Front and rear legs of a welded machine stand, 40 mm square, face each other 1,000 mm apart and need a rail between them at top and bottom on both sides. One piece should serve all four places, 800 a year. From its middle, a lower rail carries castor plates, 44 × 104 mm, under it at ±375 mm; on an uneven floor one castor may push up with 900 N. An upper rail carries a top sheet and two cross rails at −352 and +408 mm, each bringing up to 500 N. Dry indoor use.

The castor is the worst load. With the ends taken as hinged, 900 N at 125 mm from a leg bends the rail by 900 × 0.875 × 125 = 98,000 N mm. A 40 × 40 × 2 mm tube has a section modulus of about 3,470 mm³, so it sees 28 MPa, about an eighth of what S235 bears. The tube also matches the legs' width and gives flat faces to the plates and the sheet.

It is sawn square to 1,000 mm. Welding closes both ends against the legs, and the hot air inside would blow through the last of the weld. One 4.5 mm hole in the middle of the underside lets it out. There it is clear of the castor plates, so the same rail fits at top and bottom.

The model, in CadQuery:

```python
"""Stand side rail."""

import cadquery as cq

STAND_D = 1080
TUBE = 40
TUBE_WALL = 2
TUBE_R = 4


def square_tube(length):
    bore = TUBE - 2 * TUBE_WALL
    outer = cq.Workplane("XY").box(length, TUBE, TUBE).edges("|X").fillet(TUBE_R)
    inner = cq.Workplane("XY").box(length, bore, bore).edges("|X").fillet(TUBE_R - TUBE_WALL)
    return outer.cut(inner)


length = STAND_D - 2 * TUBE

vent = cq.Workplane("XY").circle(4.5 / 2).extrude(-TUBE)  # vent for welding

result = square_tube(length).cut(vent)
```
